The forearm turns on a hub that is screwed to the output of a hollow reducer on the elbow. We need the fixed housing round that hub, with a second bearing for it.

Zero is the elbow's front wall, on the hub's axis. The reducer's flange, Ø115 and 9 mm thick, stands on the wall and centres the housing. An O-ring of 115 mm bore and 2.5 mm cord lies round it. Eight M6 threads lie on a 163 mm circle. The bearing, 100 × 125 × 13 mm, sits at 100 to 113 mm; the reducer alone fixes the hub lengthwise. Outside it comes a shaft seal, 110 × 130 × 12 mm. The turning collar begins at 135.5 mm. At the joint's zero a 4 mm gauge hole in it lies 142.5 mm from the wall, level with the axis, on the right as one faces the wall.

A signal box, 60 mm long and 54 wide, hangs below, with its middle 62 mm from the wall, on two M4 screws 40 mm apart along the axis. An adjuster limits the radius at the wall to 90 mm.

The bearing presses with 4 kN at rest and 12 kN at the drive's peak. IP65; 600 a year.

Nearly every surface is round about one axis, so I turn the housing from thick 6061-T6 tube. Drilling and a milled seat for the box follow.

The Ø115 bore centres on the reducer's flange, and a step at its mouth, 2 mm deep, holds the O-ring. The Ø178 flange is 14 mm thick and takes the eight M6 screws.

The bearing's outer ring must float. Its Ø125.02 seat begins at 99.5 mm, and a groove for a snap ring begins at 113.5, which leaves 0.5 mm at each end. The seal sits beyond in a Ø130 bore. At 133 mm long the nose clears the turning collar by 2.5 mm.

Up to the bearing the body is Ø146, with a 15.5 mm wall. At 12 kN its root sees 12 kN × 106.5 mm / 188,000 mm³ = 7 MPa, so fits and threads set the wall. The box's flat lies 70 mm below the axis. A 4 mm reamed hole takes a gauge for the joint's zero.

CAD program (OpenSCAD, mm):

```openscad
// Nose. z runs out from the elbow's wall along the hub's axis, and -Y is down.

$fn = 96;
TURNED_FN = 360;
eps = 0.1;

EDGE = 0.5;  // chamfer of turned edges
SLIDE = 0.02;  // play at a bearing's other ring (H7, g6): one ring of each is pressed and one slides
DRILL_POINT = 140;
WAVE_FLANGE_D = 115;
CORD = 2.5;
GROOVE = 3.15;
SQUEEZED = 0.8;  // the depth of a groove, in cords
RECESS = SQUEEZED * CORD;

NOSE_HOLES_D = 163;
NOSE_L = 133;
NOSE_D = 146;
NOSE_FLANGE_D = 178;
NOSE_FLANGE = 14;
NOSE_BEARING = 100;
NOSE_O_RING = 115;
NOSE_BEARING_D = 125;
NOSE_BEARING_W = 13;
NOSE_FLOAT = 0.5;
NOSE_SEAL_D = 130;
NOSE_SEAL_W = 12;
SNAP_RING_D = 128;
SNAP_RING_W = 2.5;
NOSE_SEAT = NOSE_BEARING - NOSE_FLOAT;
NOSE_RING = NOSE_BEARING + NOSE_BEARING_W + NOSE_FLOAT;
NOSE_SEAL_Z = NOSE_L - EDGE - NOSE_SEAL_W;

SIGNAL_AT = 62;
SIGNAL_SEAT = 70;
SIGNAL_HOLES = [-20, 20];

// The turned section as (radius, z), with its outer corners chamfered.
module half_section() {
    flange = NOSE_FLANGE_D / 2;
    body = NOSE_D / 2;
    neck = body - 2;
    seal = NOSE_SEAL_D / 2;
    seat = (NOSE_BEARING_D + SLIDE) / 2;
    bore = WAVE_FLANGE_D / 2;
    o_ring = NOSE_O_RING / 2 + GROOVE;

    polygon([
        // outside, z rising
        [flange - EDGE, 0], [flange, EDGE],
        [flange, NOSE_FLANGE - EDGE], [flange - EDGE, NOSE_FLANGE],
        [body, NOSE_FLANGE],
        [body, 100],
        [neck, 104],
        [neck, NOSE_L - EDGE], [neck - EDGE, NOSE_L],
        // inside, z falling
        [seal + EDGE, NOSE_L], [seal, NOSE_L - EDGE],
        [seal, NOSE_SEAL_Z],
        [seat + EDGE, NOSE_SEAL_Z], [seat, NOSE_SEAL_Z - EDGE],
        [seat, NOSE_SEAT],
        [bore + EDGE, NOSE_SEAT], [bore, NOSE_SEAT - EDGE],
        [bore, RECESS + EDGE], [bore + EDGE, RECESS],
        [o_ring, RECESS],
        [o_ring, EDGE], [o_ring + EDGE, 0]
    ]);
}

// A blind hole down from z = 0: d to depth, then the core drill to deep and its point.
module blind_hole(d, depth, core, deep) {
    translate([0, 0, -depth])
        cylinder(d = d, h = depth + eps);
    rotate_extrude()
        polygon([
            [0, 0], [core / 2, 0], [core / 2, -deep],
            [0, -deep - core / 2 / tan(DRILL_POINT / 2)]
        ]);
}

module flat(width, height, rise, corner = 10) {
    linear_extrude(rise + eps)
        offset(r = corner)
            square([width - 2 * corner, height - 2 * corner], center = true);
}

difference() {
    rotate_extrude($fn = TURNED_FN)
        half_section();

    // snap ring recess
    translate([0, 0, NOSE_RING])
        cylinder(d = SNAP_RING_D, h = SNAP_RING_W + 0.2, $fn = TURNED_FN);

    // screw holes
    for (k = [0:7])
        rotate([0, 0, 22.5 + 45 * k])
            translate([NOSE_HOLES_D / 2, 0, -eps])
                cylinder(d = 6.6, h = NOSE_FLANGE + 1 + eps);

    translate([0, -SIGNAL_SEAT, SIGNAL_AT])
        rotate([90, 0, 0]) {
            // box seat
            flat(70, 64, 3);

            // box threads
            for (y = SIGNAL_HOLES)
                translate([0, y, 0])
                    blind_hole(d = 4, depth = 8, core = 3.3, deep = 9.4);
        }

    // zero hole: a gauge with two pins joins it to the hub's
    translate([NOSE_D / 2 - 2, 0, NOSE_L - 24])
        rotate([0, 90, 0])
            blind_hole(d = 4, depth = 4, core = 4, deep = 4.5);
}
```
